This housing carries the turning joint of a robot's forearm, and is also what the robot rests on a walking frame: up to 300 N sideways, anywhere between the joint face and the gear's mounting face. A third one, upside down and lightly loaded, serves the neck. From the joint face at z 0, where four M2.5 screws arrive on a 57 mm circle, the gear's mounting face is at z −42. The gear is 30 mm across (18 mm pilot, four M2 on a 25 mm circle), and the part that it turns begins at z −60. In the arms, four M3 screw heads stand on that part, up to z −57, and come within 22.3 mm of the axis as they go round. An M4 sensor beside it reaches 19.6 mm from the axis. Inside, a 16 mm motor stands 15 mm off the axis on a bridge with M2 feet 11.2 mm either side; bridge and motor stay within 24.5 mm of the axis. Three are needed a year.

Resting on a walking frame calls for a smooth round outside, and gear and motor want a cup with a floor. That is a lathe part, so I turn it from 6061-T6 bar and mill only the bays.

The cup is 62 mm outside and 52 inside, which clears the motor and leaves a 5 mm wall for the M2.5 threads. Between the screws, four bays thin the wall to 2 mm to save weight.

The worst load is 300 N at the far end: 300 × 0.042 = 12.6 N m on the joint face. Over screws 40 mm apart, that is 315 N, shared by two.

The floor is 3 mm thick. Below it, a skirt with a 40 mm bore goes round gear and sensor, which needs 39.2. Its wall is 1.5 mm, with eight 6 mm vents, and it ends 1 mm short of the turning part. At 43 mm outside, it clears the screw heads that go round it by 0.8 mm, so it can't be made thicker outward.

The part in CadQuery (millimetres):

```python
"""Forearm drum. Here z = 0 is the elbow's axis: the joint face, the brief's z 0, is at z = -53, and the gear's mounting face at z = -95."""

import math
import cadquery as cq

LEAD_IN = 0.4
PROBE = 4
DRUM_WALL, DRUM_BAY_R, DRUM_BAY_HALF = 2, 6.5, 29  # between its screws a drum's wall is milled thin, over so many degrees either way
FOREARM_VENTS = (8, 6)
FOREARM_D = 62
FOREARM_BORE = 52
FOREARM_TOP = -53
FOREARM_CIRCLE = 57
FOREARM_SKIRT = (43, 40)

# The yaw gear, and the bridge of its motor
FACE = -95
GEAR_D, GEAR_LENGTH, PLATE = 30, 18, 3
CASE_CIRCLE, CASE_N, CASE_PILOT, CASE_CLEAR = 25, 4, 18, 2.4
BRIDGE_FEET, BRIDGE_M = 11.2, 2
BELT_CENTRES = 15.14  # the nearest distance at which a belt of whole teeth is taut


def polar(r, angle, centre=(0, 0)):
    a = math.radians(angle)
    return centre[0] + r * math.cos(a), centre[1] + r * math.sin(a)


# A cup whose floor carries a yaw gear, with a skirt round the gear
floor, end, r = FACE + PLATE, FACE - GEAR_LENGTH + 1, FOREARM_D / 2 - DRUM_WALL
skirt, skirt_bore = FOREARM_SKIRT
cup = (
    cq.Workplane("XZ")
    .polyline([
        (CASE_PILOT / 2 + LEAD_IN, FACE), (skirt_bore / 2, FACE), (skirt_bore / 2, end),
        (skirt / 2, end), (skirt / 2, FACE), (FOREARM_D / 2 - 0.5, FACE), (FOREARM_D / 2, FACE + 0.5),
        (FOREARM_D / 2, FOREARM_TOP), (FOREARM_BORE / 2, FOREARM_TOP), (FOREARM_BORE / 2, floor),
        (CASE_PILOT / 2, floor), (CASE_PILOT / 2, FACE + LEAD_IN),
    ])
    .close()
    .revolve(360, (0, 0), (0, 1))
)

# Bays in the wall
x, y = polar(r - DRUM_BAY_R, DRUM_BAY_HALF)
middle = (DRUM_BAY_HALF + 180) / 2
bay = (
    cq.Workplane("XY", origin=(0, 0, floor))
    .moveTo(*polar(r, -DRUM_BAY_HALF))
    .threePointArc((r, 0), polar(r, DRUM_BAY_HALF))
    .threePointArc(polar(DRUM_BAY_R, middle, (x, y)), (x - DRUM_BAY_R, y))
    .lineTo(x - DRUM_BAY_R, -y)
    .threePointArc(polar(DRUM_BAY_R, -middle, (x, -y)), polar(r, -DRUM_BAY_HALF))
    .close()
    .extrude(FOREARM_TOP - floor)
)
for k in range(4):
    cup = cup.cut(bay.rotate((0, 0, 0), (0, 0, 1), 90 * k))

# Screw holes for the gear and the motor's bridge, and the probe's hole
cup = (
    cup.copyWorkplane(cq.Workplane("XY", origin=(0, 0, floor)))
    .polarArray(CASE_CIRCLE / 2, 45, 360, CASE_N)
    .hole(CASE_CLEAR, PLATE)
    .pushPoints([(-BRIDGE_FEET, BELT_CENTRES), (BRIDGE_FEET, BELT_CENTRES)])
    .hole(BRIDGE_M, PLATE)
    .pushPoints([(0, -(GEAR_D / 2 + PROBE / 2 + 0.6))])
    .hole(PROBE, PLATE)
)

# Blind M2.5 threads in the joint face, with the drill's run-out
m, core, depth = 2.5, 2.05 / 2, 6
run_out = depth + 3 * 0.45
thread = (
    cq.Workplane("XZ")
    .polyline([(0, 0), (m / 2, 0), (m / 2, -depth), (core, -depth), (core, -run_out), (0, -run_out - 0.6 * core)])
    .close()
    .revolve(360, (0, 0), (0, 1))
)
for k in range(4):
    px, py = polar(FOREARM_CIRCLE / 2, 45 + 90 * k)
    cup = cup.cut(thread.translate((px, py, FOREARM_TOP)))

# Vents through the skirt
vent = cq.Workplane("YZ", origin=(0, 0, FACE - 9)).circle(FOREARM_VENTS[1] / 2).extrude(skirt / 2 + 1)
for k in range(FOREARM_VENTS[0]):
    cup = cup.cut(vent.rotate((0, 0, 0), (0, 0, 1), k * 360 / FOREARM_VENTS[0]))

result = cup
```
